- Joins a servo motor to a mounting plate, keeps them in line, and encloses the shaft coupling between them.
- Datum: the motor's flange face, on the shaft's axis.
- Motor: pilot Ø39.98 × 2.5; four M5 × 16 screws through a 7 mm flange, on Ø63 at 45°; flange 55 mm square.
- Plate: its face is 52 mm ahead of the datum, with a Ø40 bore and four M8 × 25 screws through its 12 mm, on a 45 mm square.
- Coupling: Ø25, able to shift 2 mm sideways. The motor hub's two clamp screws lie 9.5 mm ahead of the datum, 9 mm to each side of the axis. They are tightened from one side after the motor is on.
- Load: a motor of under 2 kg, 2.4 Nm at peak. No screw thrust.
- Paper dust and splashes outside.
- 120 pieces a year.

Any error between the two ends uses up the coupling's sideways travel. The cavity and the motor's pilot seat are therefore bored together, and the spigot at the other end is set out from that bore.

The body is a 60 mm square of C45, milled from bar and blackened. It covers the 55 mm flange and leaves 3.5 mm outside the M8 threads. The cavity is Ø35: a Ø25 coupling shifted by 2 mm still has more than 2 mm round its screw heads. The pilot seat is 3.5 mm deep, so the 2.5 mm pilot never bottoms and the flange seats on its face. A Ø39.96 × 3 spigot enters the plate.

M5 and M8 holes run toward each other in the corners, 14 and 20 mm deep, and stay well apart in 52 mm. Two Ø10 holes, 18 mm apart in one side, let a key reach the clamp screws. Left open, they would let paper dust and splashes in to the turning coupling, so a ribbed rubber plug is pushed into each once the screws are tight. The two plugs are bought for Ø10 holes, and reach no more than 12 mm into the 13 mm wall, clear of the cavity. Their ribs grip the plain bore, where a plug that snaps behind thin sheet would not hold. The plate's end stays open: the spindle's Ø35 thrust bearing leaves 2.5 mm all round in the Ø40 bore, so the machine's guards must keep dust and splashes off that end.

The model, in CadQuery:

```python
"""Coupling housing."""

from math import radians, tan
import cadquery as cq

EDGE = 0.5  # broken edges and lead-ins
SLIP = 0.04  # play of a spigot, taken off the shaft
PILOT_D = 40
BOLT_CIRCLE = 63
SEAM = 0.3
HOUSING_W, HOUSING_L = 60, 52
CAVITY_D, PILOT_SEAT_L = 35, 3.5
ACCESS_D, ACCESS_AT, ACCESS_PITCH = 10, 9.5, 18
# a tapped hole: thread, its pitch, its depth, the depth of the tap drill
MOTOR_TAP = (5, 0.8, 11, 14)
PLATE_BORE = 40
PLATE_SCREWS = 45
PLATE_TAP = (8, 1.25, 16, 20)
HOUSING_SPIGOT_L = 3  # in the plate's bore


def turned(points):
    """A turned piece about Z, through (d, z) points."""
    section = cq.Workplane("XZ").polyline([(d / 2, z) for d, z in points]).close()
    return section.revolve(360, (0, 0, 0), (0, 1, 0))


def drill_point(d):
    return d / 2 / tan(radians(59))


def tapped_hole(tap):
    """A blind tapped hole that runs down from z = 0, to a drill's point."""
    d, pitch, depth, drilled = tap
    core = d - pitch
    return turned([(0, 0), (d, 0), (d, -depth), (core, -depth), (core, -drilled),
                   (0, -drilled - drill_point(core))]).val()


spigot, end = PLATE_BORE - SLIP, HOUSING_L + HOUSING_SPIGOT_L
motor_hole, plate_hole = tapped_hole(MOTOR_TAP), tapped_hole(PLATE_TAP)

motor_holes = (
    cq.Workplane("YX")
    .polarArray(BOLT_CIRCLE / 2, 45, 360, 4)
    .eachpoint(lambda loc: motor_hole.moved(loc), True)
)
plate_holes = (
    cq.Workplane("XY", origin=(0, 0, HOUSING_L))
    .rarray(PLATE_SCREWS, PLATE_SCREWS, 2, 2)
    .eachpoint(lambda loc: plate_hole.moved(loc), True)
)

housing = (
    cq.Workplane("XY")
    .box(HOUSING_W, HOUSING_W, HOUSING_L, centered=(True, True, False))
    .edges("|Z").chamfer(EDGE)
    .faces("|Z").edges().chamfer(EDGE)
    .copyWorkplane(cq.Workplane("XY", origin=(0, 0, HOUSING_L)))
    .circle(spigot / 2).extrude(HOUSING_SPIGOT_L)
    .faces(">Z").edges().chamfer(EDGE)
    .cut(turned([(0, 0), (PILOT_D + 2 * EDGE, 0), (PILOT_D, EDGE), (PILOT_D, PILOT_SEAT_L), (CAVITY_D, PILOT_SEAT_L),
                 (CAVITY_D, end - EDGE), (CAVITY_D + 2 * EDGE, end), (0, end)]))
    .cut(motor_holes)
    .cut(plate_holes)
)

# a key reaches the coupling's clamp screws through these; a ribbed rubber plug then closes each
housing = (
    housing.copyWorkplane(cq.Workplane("ZY", origin=(-HOUSING_W / 2, 0, 0)))
    .pushPoints([(ACCESS_AT, side * ACCESS_PITCH / 2) for side in (1, -1)])
    .cskHole(ACCESS_D, ACCESS_D + 2 * SEAM, 90, depth=HOUSING_W / 2)
)

result = housing
```
